Inside a push-in fitting for 6 mm air tube (±0.1), a ring must keep the rubber seal away from the steel teeth that grip the tube. Heights are from the step in the socket on which it stands.
- Socket bore: 9.7 mm at the step, widening to 9.8 above.
- Seal: an O-ring of 1.5 cord just below the step, in a recess of about 8.4 diameter. At proof pressure it pushes the ring up with 41 N.
- Gripper: a flat spring rim, 9.7 outside and 8.8 inside, with its underside at 3.1. Six teeth hang 1.0 below it, from 8.2 diameter at the root to 5.7 at the tip.
- Guide: a steel ring fixed in the socket above the gripper. Its foot, 8.5 inside, stands at 3.4 and stops gripper and back ring from rising further.
- The rim must be free to roll when the tube spreads the teeth.
- Make 100,000 a year.

The step and the gripper fix the height, 3.1 mm at the outer edge. I turn the ring from C360 brass bar and finish the seal face in a second chucking, since rubber is pressed against it.

The outside is 9.6, loose in the socket. A floor 0.6 thick closes in to a 6.2 bore, which passes the largest tube and leaves the seal little gap to creep into. Above the floor the inside opens from 7.4 to 8.5 mm, so the teeth hang free and can swing outward.

The top is dished by 20° and touches the gripper only at its outer edge. With a flat top the rim would lie on its full width and could not roll, and the teeth would have to bend instead.

CAD program (OpenSCAD, mm):

```openscad
// Back ring. Keeps the seal off the teeth, and carries the gripper's rim at its outer edge. The step on which it stands is z = 7.5.

$fn = 96;

LEAD = 0.3;  // lead-in chamfer
MOULDED_PLAY = 0.2;  // of the ring in the socket's 9.8 bore
TUBE_BORE = 6.2;

// takes back ring, gripper and guide
SOCKET_BORE = 9.8;
BACK_RING_AT = 7.5;
BACK_RING_FLOOR = 0.6;
BACK_RING_ROOM = 7.4;

BACK_RING_D = SOCKET_BORE - MOULDED_PLAY;
BACK_RING_DISH = 20;  // dished, so that the gripper's rim rolls about its outer edge
GRIPPER_AT = 10.6;
GUIDE_FOOT_BORE = 8.5;

// Turns a half section, given as [diameter, z], about Z.
module revolved(section) {
    rotate_extrude()
        polygon([for (p = section) [p[0] / 2, p[1]]]);
}

BACK_RING_INSIDE = [
    [BACK_RING_D, GRIPPER_AT],
    [GUIDE_FOOT_BORE, GRIPPER_AT - (BACK_RING_D - GUIDE_FOOT_BORE) / 2 * tan(BACK_RING_DISH)],
    [BACK_RING_ROOM, BACK_RING_AT + BACK_RING_FLOOR],
    [TUBE_BORE + 2 * LEAD, BACK_RING_AT + BACK_RING_FLOOR],
    [TUBE_BORE, BACK_RING_AT + BACK_RING_FLOOR - LEAD],
    [TUBE_BORE, BACK_RING_AT]
];

revolved(concat(BACK_RING_INSIDE, [[BACK_RING_D, BACK_RING_AT]]));
```
